- Outer side plate of a welded box arm that carries a rover's steering head ahead of its battery sill.
- Datum: x rearward from the steering axis, z up from the ground.
- The sill's front end is at x = 400, z = 195 to 365.
- The head's side wall ends at x = 68, z = 584 to 671; its 8 mm floor plate lies on z = 584.
- Two folded plates, 175 mm wide, close the box and follow this plate's front and rear edges.
- The tyre, 470 mm across and 120 wide, has its centre on the steering axis at z = 235 and turns about that axis. The fork sweeps a radius of 112 up to z = 565.
- A camera mounts outside at x = 112, z = 627.5: two M4 screws 48 apart vertically, and a lead between them.
- Load on the whole arm: 1.7 kN up at the steering axis, with 1 kN fore or aft at the ground.
- 50 a year, outdoors.

The plate has to reach from a low sill to a high head without meeting the wheel. Its front edge stands at x = 272 beside the tyre, then slopes forward to x = 128 under the head, 16 mm clear of the turning fork. The rear edge slopes much the same way, so the arm is a leaning neck, about 79 mm deep at the sill and 60 mm at the head.

The upper end of the neck is the weak section. The two loads make about 0.83 kN m there. With both side plates and both closing plates 2.5 mm thick, the box has about 27 cm³, so the stress is near 31 MPa. S355 leaves room for knocks, and 2.5 mm welds well to the folded plates.

Laser cutting gives the outline, with small radii at the corners to match the bends. It also makes the 12 mm hole for the camera's lead and the two 4.5 mm screw holes. The plate stays flat.

CAD program (FreeCAD, mm):

```python
"""Outer cheek, drawn flat: x runs as in the brief, y is the brief's height z, and the thickness lies evenly about the program's z = 0."""

import math
import FreeCAD as App
import Part
from FreeCAD import Vector


def both(*values):
    return [s * v for v in values for s in (-1, 1)]


SHEET = 2.5
CLEAR = {3: 3.4, 4: 4.5, 5: 5.5, 6: 6.6, 8: 9, 10: 11, 12: 13.5}
SILL_FRONT = 400
SILL_BOTTOM = 195
SILL_TOP = 365
SILL_TOP_FRONT = 337
HEAD_REAR = 186
HEAD_FLOOR = 584
HEAD_TOP = 671
HEAD_MID, CHEEK_FRONT = (HEAD_FLOOR + HEAD_TOP) / 2, 68
FRONT_WEB = ((128, HEAD_FLOOR), (128, 560), (272, 283), (272, SILL_BOTTOM), (SILL_FRONT, SILL_BOTTOM))
REAR_WEB = ((SILL_TOP_FRONT, SILL_TOP), (318, SILL_TOP), (HEAD_REAR, 578), (HEAD_REAR, HEAD_TOP))
CAMERA_X, CAMERA_Z, CAMERA_SCREWS, CAMERA_LEAD = 112, HEAD_MID, 24, 12


def outline(corners):
    """A polygon; a corner's third number is its radius."""
    points, ends, arcs = [Vector(c[0], c[1], -SHEET / 2) for c in corners], [], []
    for k, (corner, p) in enumerate(zip(corners, points)):
        if len(corner) == 2:
            ends.append((p, p))
            arcs.append(None)
            continue
        back, on = (points[k - 1] - p).normalize(), (points[(k + 1) % len(points)] - p).normalize()
        half, r = math.acos(back.dot(on)) / 2, corner[2]
        start, end = p + back * (r / math.tan(half)), p + on * (r / math.tan(half))
        middle = p + (back + on).normalize() * (r / math.sin(half) - r)
        ends.append((start, end))
        arcs.append(Part.Arc(start, middle, end).toShape())
    edges = []
    for arc, a, b in zip(arcs, ends, ends[1:] + ends[:1]):
        if arc:
            edges.append(arc)
        edges.append(Part.LineSegment(a[1], b[0]).toShape())
    return Part.Face(Part.Wire(edges))


def pierce(sheet, d, points):
    """Round holes through the sheet."""
    return sheet.cut([Part.makeCylinder(d / 2, 2 * SHEET, Vector(x, y, -SHEET)) for x, y in points])


def cheek_outline(seam):
    front = [FRONT_WEB[0], *[(*p, 2 * SHEET) for p in FRONT_WEB[1:4]], FRONT_WEB[4]]
    head = [(HEAD_REAR, HEAD_TOP), (seam, HEAD_TOP), (seam, HEAD_FLOOR)]
    return outline(front + [(SILL_FRONT, SILL_TOP), (*REAR_WEB[1], SHEET), (*REAR_WEB[2], SHEET)] + head)


cheek = cheek_outline(CHEEK_FRONT).extrude(Vector(0, 0, SHEET))
cheek = pierce(cheek, CAMERA_LEAD, [(CAMERA_X, CAMERA_Z)])
cheek = pierce(cheek, CLEAR[4], [(CAMERA_X, CAMERA_Z + dz) for dz in both(CAMERA_SCREWS)])

result = cheek
Part.show(result)
```
